This part closes the underside of a lantern's kerosene tank, and the lantern stands on it.

- Tank foot: a thin round lip, 113.1 mm outside diameter, running from 1.15 to 2.5 mm above the standing plane. Above the lip the tank narrows to 110.6 mm.
- The joint must be fuel-tight for the lantern's life and must hold together before it is sealed.
- Load: about 2 N of fuel, plus the lantern's own weight through the foot. The fuel is not under pressure.
- The middle must not click in and out when the lantern is set down or picked up.
- Wet ground, outdoor use.
- One per lantern, 200,000 a year.

A flat disc of thin sheet this wide would snap in and out, so the middle is raised 1.5 mm in a shallow crown. The lantern then stands on the outer ring, which also keeps it from rocking on a small stone under the centre.

The material is 0.38 mm DC01 steel, tinned against wet ground and so that it solders easily. One shallow draw gives the crown and an upright rim. The rim slips over the tank's lip with 0.05 mm a side for solder.

After fitting, the rim is rolled inward over the lip, into the narrower part of the tank above it. That fold carries the fuel's weight and holds the joint closed, so the solder only has to seal. The finished edge is 114 mm across and about 3 mm high.

The model, in FreeCAD:

```python
"""Bottom. Its rim is rolled over the tank's foot."""

import math

import FreeCAD as App
import Part
from FreeCAD import Vector

T = 0.38
FOOT_R = 57
BOTTOM = [(0, 1.5, 0), (30, 1.5, 60), (50, 0, 6), (FOOT_R, 0, 1.2)]  # crown
BOTTOM_RIM = [(FOOT_R, 2.8, 1.4), (55.9, 3.3, 0)]


def way(start, end):
    """The unit vector from one row to the next."""
    return Vector(end[0] - start[0], 0, end[1] - start[1]).normalize()


def area(rows):
    """The closed profile of straights and arcs through the rows, from a sharp first corner."""
    first = Vector(rows[0][0], 0, rows[0][1])
    last = first
    edges = []
    for before, row, after in zip(rows, rows[1:], rows[2:] + rows[:1]):
        x, z, bend = row
        corner = Vector(x, 0, z)
        if not bend:
            edges.append(Part.makeLine(last, corner))
            last = corner
            continue
        a, b = way(before, row), way(row, after)
        half = a.getAngle(b) / 2
        reach = bend * math.tan(half)
        start = corner - a * reach
        middle = corner + (b - a).normalize() * (bend / math.cos(half) - bend)
        end = corner + b * reach
        edges.append(Part.makeLine(last, start))
        edges.append(Part.Arc(start, middle, end).toShape())
        last = end
    edges.append(Part.makeLine(last, first))
    return Part.Face(Part.Wire(edges))


def beside(rows, step):
    """The rows moved by step to their left."""
    ways = [way(a, b) for a, b in zip(rows, rows[1:])]
    moved = []
    for (x, z, bend), a, b in zip(rows, ways[:1] + ways, ways + ways[-1:]):
        mitre = (a + b) * (step / (1 + a.dot(b)))
        moved.append((x - mitre.z, z + mitre.x, bend and max(bend - step if a.cross(b).y < 0 else bend + step, 0)))
    return moved


def section(rows, thickness):
    """Sheet along the rows: to their right, or to their left if the thickness is positive."""
    return area(rows + beside(rows, thickness)[::-1])


rows = BOTTOM + BOTTOM_RIM

result = section(rows, T).revolve(Vector(0, 0, 0), Vector(0, 0, 1), 360)
Part.show(result)
```
